A robot's nose cover ends in an upright face that carries its lamps and eyes. Heights are from the lid's top, widths from the middle.

- The nose's 2 mm skin ends at ±222 mm from 1 to 72 mm up, slopes to ±202 mm at 92 mm, and has a hump from ±80 mm there to ±52 mm at 133 mm.
- Two headlamps at ±162 mm, 43 mm up, and a camera in the middle, 91 mm up. Each weighs up to 0.4 kg and has a 50 mm spigot, a 74 mm flange and four M3 screws on a 62 mm circle, driven from the front.
- A scanner's guard, 112 mm wide, meets the face up to 48 mm. Its cable needs a 9 mm hole 20 mm up.
- A visor is welded to the face round the hump: a lip 3 mm thick and 5 mm wide, its outer edge in line with the hump's.
- Spray, heat and knocks. 200 a year.

Lamps and camera come off from the front, so the panel itself holds their threads. That sets its thickness: 3 mm gives an M3 screw six threads, and no nuts lie loose behind.

It is DC01 sheet, laser cut flat and welded to the nose's skin, then powder coated. The outline follows the skin and its hump, with 4 mm radii at most corners, and reaches 8 mm below the skin's lower edge.

The three unit holes are 50.5 mm, a quarter of a millimetre clear all round. The camera's flange ends 6 mm above the scanner's guard. At its top it reaches 128 mm, just where a lip 5 mm wide begins, so a coat of powder is enough to make them foul. The visor's designer is therefore asked for a lip 4 mm wide, with its outer edge where it was, which leaves 1 mm. Each headlamp's flange keeps 23 mm to the panel's side.

Under each lamp are a slot 36 by 4 mm and one more M3 hole, which a button screw fills. The slot is too narrow for fingers. The panel's outer edges are broken by 0.5 mm on both faces, since hands take hold under its lower edge to lift the cover, and the laser leaves it sharp. The model below leaves out the visor.

The part in CadQuery (millimetres):

```python
"""Front panel, drawn flat: x runs across from the middle, y is the height above the ground, with the lid's top at 365, and z = 0 is the back face."""

import math
import cadquery as cq

LID_TOP = 365
END_T = 3
COVER_Y = 222
COVER_FOOT = LID_TOP + 1
DECK_TOP = 508
MID_SECTION = [(COVER_Y, COVER_FOOT), (COVER_Y, 488), (202, DECK_TOP)]
NOSE_DROP = 51
HUMP_Y = 52
HUMP_TOP = 498
LAMP_Y, LAMP_Z, FRONT_CAMERA_Z, BEZEL_PCD = 162, 408, 456, 62
SLOT_Y, SLOT_SCREW_Y = 185, 156  # in the front panel, under the lamps
SCANNER_CABLE_Z = 385
EDGE_BREAK = 0.5


def polar(r, angle):
    return r * math.cos(math.radians(angle)), r * math.sin(math.radians(angle))


def circle_of(pcd, count, start=0):
    return [polar(pcd / 2, start + 360 * k / count) for k in range(count)]


BEZEL_SCREWS = circle_of(BEZEL_PCD, 4, 45)
NOSE_SECTION = [MID_SECTION[0]] + [(y, z - NOSE_DROP) for y, z in MID_SECTION[1:]]
HUMP_SLOPE = 0.7  # of its cheeks
HUMP_FOOT = HUMP_Y + HUMP_SLOPE * (HUMP_TOP - DECK_TOP + NOSE_DROP)

half = [(COVER_Y, COVER_FOOT - 8), *NOSE_SECTION[1:], (HUMP_FOOT, DECK_TOP - NOSE_DROP), (HUMP_Y, HUMP_TOP)]
units = [(-LAMP_Y, LAMP_Z), (LAMP_Y, LAMP_Z), (0, FRONT_CAMERA_Z)]

panel = (
    cq.Workplane("XY")
    .polyline([(-y, z) for y, z in half] + half[::-1])
    .close()
    .extrude(END_T)
    # every corner is rounded but those at the foot of the hump
    .edges("|Z")
    .filter(lambda e: abs(abs(e.Center().x) - HUMP_FOOT) > 1)
    .fillet(4)
    # hands lift the cover by its lower edge
    .faces("|Z")
    .edges()
    .chamfer(EDGE_BREAK)
)

panel = (
    panel.pushPoints(units)
    .circle(50.5 / 2)
    .cutBlind(END_T)
    .pushPoints([(y + u, z + v) for y, z in units for u, v in BEZEL_SCREWS])
    .circle(3 / 2)
    .cutBlind(END_T)
    .pushPoints([(0, SCANNER_CABLE_Z)])
    .circle(9 / 2)
    .cutBlind(END_T)
)

slots = (
    cq.Workplane("XY")
    .pushPoints([(-SLOT_Y, COVER_FOOT), (SLOT_Y, COVER_FOOT)])
    .rect(36, 4)
    .extrude(END_T)
    .edges("|Z")
    .fillet(1.9)
)
panel = (
    panel.cut(slots)
    .pushPoints([(-SLOT_SCREW_Y, COVER_FOOT), (SLOT_SCREW_Y, COVER_FOOT)])
    .circle(3 / 2)
    .cutBlind(END_T)
)

result = panel
```
